Datum: underside of the gear teeth, z = 0, on the output axis.

- Takes the last reduction of a servo and turns its arm through ±135°.
- Driven by a 10-tooth pinion, module 0.5, shift +0.54, 11.0 away, teeth from z = 0 to 5.25; the ratio is 3.3.
- Stall: 4.9 N·m, with 245 N across the middle of the spline.
- Bearings: 6 mm bore from z = 8.3 to 13.3; 5 mm bore from −7.3 to −3.3.
- O-ring of 6 mm bore centred at z = 14.0.
- Arm: 25-tooth spline, 5.9 across, z = 15.3 to 19.3, M3 screw.
- Potentiometer: D-bore, 4 across and 3.5 over the flat, z = −8.5 to −12.
- Room: 17.8 across at the teeth. Two wheels on the pinion's axis come within 3.62 of this axis at z = 5.25 to 8.05, and within 3.05 at −2.8 to −1.8.
- Greased inside; the arm end is wet and gritty. 10,000 yearly.

One piece from spline to sensor shaft leaves no joint to work loose under 4.9 N·m. Its head is three times as wide as its shaft, so I cold head the blank in 16MnCr5 instead of turning bar to chips. The spline is rolled and the 33 teeth hobbed. The part is then case-hardened, ground on its journals and nickel plated against water. The nickel, 0.01 mm thick, adds 0.02 mm to each journal, twice its play in the bearing, so I grind them to 5.97 and 4.97 mm and they come out of the bath at 5.99 and 4.99 mm. It also thickens each tooth by 0.02 mm, all the backlash that this mesh has, so I hob the teeth 0.02 mm thinner than drawn, and leave 0.01 mm a side for it on the spline and the D-shaft.

The teeth are 5 mm wide and 17.45 mm over the tips, nearly all that the room gives. The neighbouring wheels set the shaft: a 7 mm collar above the gear clears one by 0.12 mm, and a 5.8 mm shoulder below clears the other by 0.15 mm. Both locate the gear between the bearings, with 0.15 mm of end float.

The neck under the spline is 5.3 mm across with a 3 mm threaded bore. At stall it sees 187 MPa in shear. A ramp below the neck leads the O-ring on. Seven 2.5 mm holes in the web save about 1.3 g.

CAD program (CadQuery, mm):

```python
"""Output gear. Gear, shaft and spline in one piece; origin on the gear's underside."""

import math
import cadquery as cq

TOP_H = 13.2
BOSS_H = 1.2
LEAD_IN = 0.3
ROOM_SUNK = 3.9
MESH_4 = (0.5, 10, 33, 0.54, 0)
PRESSURE_ANGLE, TOPPING, BACKLASH = 20, 0.05, 0.01  # the tips are turned down by this share of a module; each tooth is thinned by the backlash
GEAR_GAP = 0.25
END_FLOAT = 0.15
FIRST_W, SECOND_W, THIRD_W, OUTPUT_W = 1, 1.3, 2.8, 5  # face widths
PINION_PROUD = 0.1
BUSH_PROUD = 0.2
FIRST_Z = BUSH_PROUD
SECOND_Z = FIRST_Z + FIRST_W + GEAR_GAP
OUTPUT_Z = SECOND_Z + SECOND_W + GEAR_GAP  # the third pinion begins here too
THIRD_Z = OUTPUT_Z + OUTPUT_W + GEAR_GAP
PINION_TOP = THIRD_Z + THIRD_W + PINION_PROUD
CEILING = PINION_TOP + END_FLOAT
UPPER_BEARING, LOWER_BEARING = (6, 15, 5, 8.9), (5, 13, 4, 7.6)
RING_PLAY = 0.01
UPPER_JOURNAL_D, LOWER_JOURNAL_D = UPPER_BEARING[0] - RING_PLAY, LOWER_BEARING[0] - RING_PLAY
RELIEF_H = 0.2
SEAT_FLOOR_T = 1.2
LOWER_SEAT_DEPTH = LOWER_BEARING[2] + LEAD_IN
BAY_ROOF_T = LOWER_SEAT_DEPTH + SEAT_FLOOR_T
SPLINE_D, SPLINE_L, SPLINE_TEETH, SPLINE_CHAMFER = 5.9, 4, 25, 0.4
SPLINE_ROOT_D, SPLINE_LAND = 5.35, 0.14
ARM_SCREW_D, ARM_SCREW_PITCH, ARM_THREAD_L, ARM_DRILL_L, ARM_COUNTERSINK = 3, 0.5, 6, 10, 3.4
COLLAR_D, SHOULDER_D = 7, 5.8
WEB_HOLES, WEB_HOLE_D, WEB_CIRCLE_D = 7, 2.5, 9.7  # they lighten the gear
NECK_D, NECK_L, NECK_RAMP = 5.3, 0.5, 0.45  # run-out of the spline, and the ramp that leads the seal and the bearing on
D_SHAFT_D, D_SHAFT_FLAT = 4, 3.5  # the standard D-shaft of hollow potentiometers
OUTPUT_TOP = ROOM_SUNK + TOP_H + BOSS_H + SPLINE_L - OUTPUT_Z
SPLINE_Z, COLLAR_TOP = OUTPUT_TOP - SPLINE_L, CEILING - END_FLOAT - OUTPUT_Z
SHOULDER_Z, JOURNAL_END = -OUTPUT_Z - LEAD_IN, -OUTPUT_Z - LOWER_SEAT_DEPTH - RELIEF_H
POT_H = 3.5
OUTPUT_END = -OUTPUT_Z - BAY_ROOF_T - POT_H + LEAD_IN


def polar(radius, angle):
    return radius * math.cos(math.radians(angle)), radius * math.sin(math.radians(angle))


def wheel_of(mesh):
    return mesh[0], mesh[2], mesh[4]


def tip_d(module, teeth, shift):
    return module * (teeth + 2 + 2 * shift - 2 * TOPPING)


def root_d(module, teeth, shift):
    return module * (teeth - 2.5 + 2 * shift)


def gear_outline(module, teeth, shift):
    """Involute teeth with round roots, the first one on +X."""
    tip_r, root_r = tip_d(module, teeth, shift) / 2, root_d(module, teeth, shift) / 2
    alpha, pitch_r, step = math.radians(PRESSURE_ANGLE), module * teeth / 2, 360 / teeth
    base_r = pitch_r * math.cos(alpha)
    thickness = module * (math.pi / 2 + 2 * shift * math.tan(alpha)) - BACKLASH

    def half_angle(radius):
        roll = math.acos(min(base_r / radius, 1))
        return math.degrees(thickness / (2 * pitch_r) + math.tan(alpha) - alpha - math.tan(roll) + roll)

    foot_r = root_r + 0.3 * module
    radii = [foot_r + (tip_r - foot_r) * k / 4 for k in range(5)]
    outline = cq.Workplane("XY").moveTo(*polar(foot_r, -half_angle(foot_r)))
    for k in range(teeth):
        turn = k * step
        rising = [polar(r, turn - half_angle(r)) for r in radii]
        falling = [polar(r, turn + half_angle(r)) for r in reversed(radii)]
        outline = (
            outline.spline(rising[1:], includeCurrent=True)
            .threePointArc(polar(tip_r, turn), falling[0])
            .spline(falling[1:], includeCurrent=True)
            .threePointArc(polar(root_r, turn + step / 2), polar(foot_r, turn + step - half_angle(foot_r)))
        )
    return outline.close()


def spline_outline():
    """V-shaped serrations with a land on each crest and in each root."""
    step, land = 360 / SPLINE_TEETH, math.degrees(SPLINE_LAND / SPLINE_D)
    tooth = ((SPLINE_D, -land), (SPLINE_D, land), (SPLINE_ROOT_D, step / 2 - land), (SPLINE_ROOT_D, step / 2 + land))
    points = [polar(d / 2, k * step + angle) for k in range(SPLINE_TEETH) for d, angle in tooth]
    return cq.Workplane("XY").polyline(points).close()


def d_outline(z):
    radius, flat_x = D_SHAFT_D / 2, D_SHAFT_FLAT - D_SHAFT_D / 2
    flat_y = math.sqrt(radius**2 - flat_x**2)
    return (
        cq.Workplane("XY", origin=(0, 0, z))
        .moveTo(flat_x, -flat_y)
        .lineTo(flat_x, flat_y)
        .threePointArc((-radius, 0), (flat_x, -flat_y))
        .close()
    )


neck_z = SPLINE_Z - NECK_L
spline = (
    cq.Workplane("XZ")
    .polyline([
        (0, SPLINE_Z),
        (SPLINE_D / 2 + SPLINE_L - SPLINE_CHAMFER, SPLINE_Z),
        (SPLINE_D / 2 - SPLINE_CHAMFER, OUTPUT_TOP),
        (0, OUTPUT_TOP),
    ])
    .close()
    .revolve(360, (0, 0), (0, 1))
    .intersect(spline_outline().extrude(OUTPUT_TOP))
)

# Gear, and the shaft with its two journals and their shoulders
wheel = gear_outline(*wheel_of(MESH_4)).extrude(OUTPUT_W)
web_holes = (
    cq.Workplane("XY")
    .polarArray(WEB_CIRCLE_D / 2, 0, 360, WEB_HOLES)
    .circle(WEB_HOLE_D / 2)
    .extrude(OUTPUT_W)
)
shaft = (
    cq.Workplane("XZ")
    .polyline([
        (0, SPLINE_Z),
        (0, JOURNAL_END),
        (LOWER_JOURNAL_D / 2 - LEAD_IN, JOURNAL_END),
        (LOWER_JOURNAL_D / 2, JOURNAL_END + LEAD_IN),
        (LOWER_JOURNAL_D / 2, SHOULDER_Z),
        (SHOULDER_D / 2, SHOULDER_Z),
        (SHOULDER_D / 2, 0),
        (COLLAR_D / 2, 0),
        (COLLAR_D / 2, COLLAR_TOP),
        (UPPER_JOURNAL_D / 2, COLLAR_TOP),
        (UPPER_JOURNAL_D / 2, neck_z - NECK_RAMP),
        (NECK_D / 2, neck_z),
        (NECK_D / 2, SPLINE_Z),
    ])
    .close()
    .revolve(360, (0, 0), (0, 1))
)

# D-shaft for the potentiometer
d_shaft = d_outline(JOURNAL_END).extrude(OUTPUT_END - JOURNAL_END).faces("<Z").edges().chamfer(LEAD_IN)

gear = shaft.union(wheel.cut(web_holes)).union(spline).union(d_shaft)
gear = gear.faces(">Z").workplane(origin=(0, 0, OUTPUT_TOP)).cskHole(ARM_SCREW_D, ARM_COUNTERSINK, 90, ARM_THREAD_L)
gear = gear.faces(">Z").workplane(origin=(0, 0, OUTPUT_TOP)).hole(ARM_SCREW_D - ARM_SCREW_PITCH, ARM_DRILL_L)

result = gear
```
